A robot arm's base plate has to stand 30 mm above the two rails of its carrier, and two identical supports fill that gap. Design one.

Datum: the middle of the support, at the rails' top face. The rails run fore and aft at x = ±85 and are 30 mm wide slot profile, with an M6 slot nut waiting in each. The plate's underside is at z = 30. It is 200 mm wide, centred, and has a hole for an M6 screw above each rail. The screws pass plate and support into the nuts. The second support is 112 mm away.

At full reach the arm tips with 120 N m, and arm and load weigh 28 kg. One support is then pressed with up to 1,200 N, and a single screw pulled with up to 600 N. It stands under a cover, at 0 to 40 °C. Twenty a year.

The gap is 30 mm, which is the height of a standard 30 × 30 slot profile, so a sawn length needs no milling to size. It comes anodised, in 6063-T6.

I make it 200 mm long, as wide as the plate, so it backs the plate right across instead of at two spots. That also makes it one piece to place, not two loose blocks.

Two 6.6 mm holes go straight through at ±85 mm, above the slot nuts. When the arm pulls, the screws carry it: 600 N on one M6 screw is 600 / 20.1 = 30 MPa in the thread.

Both supports are alike and fit either way round.

The part in CadQuery (millimetres):

```python
"""Arm bearer. Drawn along y from one end, with z = 0 at half its height: the brief's x is y - 100 here, and its z is z + 15."""

import math
import cadquery as cq

RAIL_X = 85
PROFILE = 30  # slot 8 profile with a core for M8
ARM_PLATE = (200, 160, 15)
sin, cos = (lambda a, f=f: f(math.radians(a)) for f in (math.sin, math.cos))

CLEAR = {6: 6.6}
CORE = 6.8


def profile_outline():
    """The corners of the 30 x 30 profile, slot 8."""
    h = PROFILE / 2
    slot = [(h, -4), (h - 2.2, -4), (h - 2.2, -8.2), (h - 4.8, -8.2), (h - 9, -4), (h - 9, 4), (h - 4.8, 8.2), (h - 2.2, 8.2), (h - 2.2, 4), (h, 4), (h, h - 1), (h - 1, h)]
    return [(round(x * cos(a) - y * sin(a), 3), round(x * sin(a) + y * cos(a), 3)) for a in (0, 90, 180, 270) for x, y in slot]


result = (
    cq.Workplane("XZ")
    .polyline(profile_outline()).close()
    .moveTo(0, 0).circle(CORE / 2)
    .extrude(-ARM_PLATE[0])
    .copyWorkplane(cq.Workplane("XY", origin=(0, 0, PROFILE / 2)))
    .pushPoints([(0, ARM_PLATE[0] / 2 + s * RAIL_X) for s in (1, -1)])
    .hole(CLEAR[6])
)
```
